A school's underwater vehicle needs 300 left-handed propellers a year, each driven directly by a flooded motor and pushing about 9 N ahead or astern at 3,300 rpm. Taking the flat end of the motor's rotor as datum, the rotor is 28 mm across with 23 mm of its side free, two M3 threads 4 mm deep lie 8 mm either side of the axis, and a 4 mm shaft stands out by 4 mm; the surrounding duct has a 68 mm bore and ends at least 13.5 mm beyond the datum. The motor gives 0.07 N m steadily and 0.095 N m at its peak, in pool and sea water.

Twisted blades on a hollow hub would need a mould or long milling, so I sinter the propeller from PA12 powder. Its axis stands upright, so that the three blades come out alike.

The hub is a cup that slips 14 mm over the rotor with 0.2 mm of play all round. The blades can then sit beside the motor instead of beyond it, and the whole ends 11 mm past the datum, inside the duct. Two screws hold it through a 4 mm floor, their heads sunk. At peak torque each carries 0.095 / 0.016 = 6 N.

The diameter is 64.5 mm, 1.75 mm clear of the duct. Pitch is 40 mm, or 2.2 m/s at 55 turns a second. Because it must push both ways, each blade section is the same on both faces. Blades thin from about 2.5 mm at the hub to about 1.4 mm at the tip.

The part in CadQuery (millimetres):

```python
"""Left propeller. The flat end of the motor's rotor is at z = -31; the motor lies toward +z, and the duct's near end toward -z."""

import math
import cadquery as cq

CLEAR3 = 3.4
MOTOR_R = 14
SHAFT_D = 4
ROTOR_END = -31
PROP_SCREW_X = 8
PROP_R, PROP_PITCH, BLADES, BLADE_Z = 32.25, 40, 3, -25  # 1.75 clear of the duct
BLADE_SECTIONS = [(11, 17, 2.8), (18, 21, 2.4), (25, 26, 1.9), (30, 25, 1.6), (33, 19, 1.4)]  # radius, chord, thickness
CUP_R, CUP_PLAY, CUP_TOP, CAP_T, CONE_END = 16.2, 0.2, -17, 4, -42
BOTH = (1, -1)


def propeller(hand):
    """Its cup slips over the rotor. The blades are alike on both faces, to push either way."""
    sections = [
        cq.Workplane("YZ", origin=(r, 0, BLADE_Z))
        .slot2D(chord, thick, hand * math.degrees(math.atan(PROP_PITCH / (2 * math.pi * r))))
        .val()
        for r, chord, thick in BLADE_SECTIONS
    ]
    disc = cq.Workplane("XY").circle(PROP_R).extrude(-CONE_END, both=True).rotate((0, 0, 0), (0, 0, 1), 180)
    blade = cq.Workplane(obj=cq.Solid.makeLoft(sections)).intersect(disc)

    hub = (
        cq.Sketch()
        .polygon([
            (0, CUP_TOP),
            (0, CONE_END),
            (CUP_R - 10, CONE_END),
            (CUP_R, ROTOR_END - CAP_T),
            (CUP_R, CUP_TOP),
            (0, CUP_TOP),
        ])
        .vertices(cq.selectors.BoxSelector((1, CONE_END - 1, -1), (CUP_R + 1, ROTOR_END, 1)))
        .fillet(7)
    )
    prop = cq.Workplane("XZ").placeSketch(hub).revolve(360, (0, 0, 0), (0, 1, 0))
    for i in range(BLADES):
        prop = prop.union(blade.rotate((0, 0, 0), (0, 0, 1), 60 + i * 360 / BLADES))

    return (
        prop
        .copyWorkplane(cq.Workplane("XY", origin=(0, 0, CUP_TOP)))
        .cskHole(2 * (MOTOR_R + CUP_PLAY), 2 * (MOTOR_R + CUP_PLAY + 0.6), 90, CUP_TOP - ROTOR_END)
        .copyWorkplane(cq.Workplane("XY", origin=(0, 0, ROTOR_END)))
        .hole(SHAFT_D + 0.4, 4.5)
        .copyWorkplane(cq.Workplane(cq.Plane((0, 0, CONE_END), (1, 0, 0), (0, 0, -1))))
        .pushPoints([(s * PROP_SCREW_X, 0) for s in BOTH])
        .cboreHole(CLEAR3, 2 * 3.1, ROTOR_END - CAP_T - CONE_END, ROTOR_END - CONE_END)
    )


result = propeller(1).mirror("XZ")
```
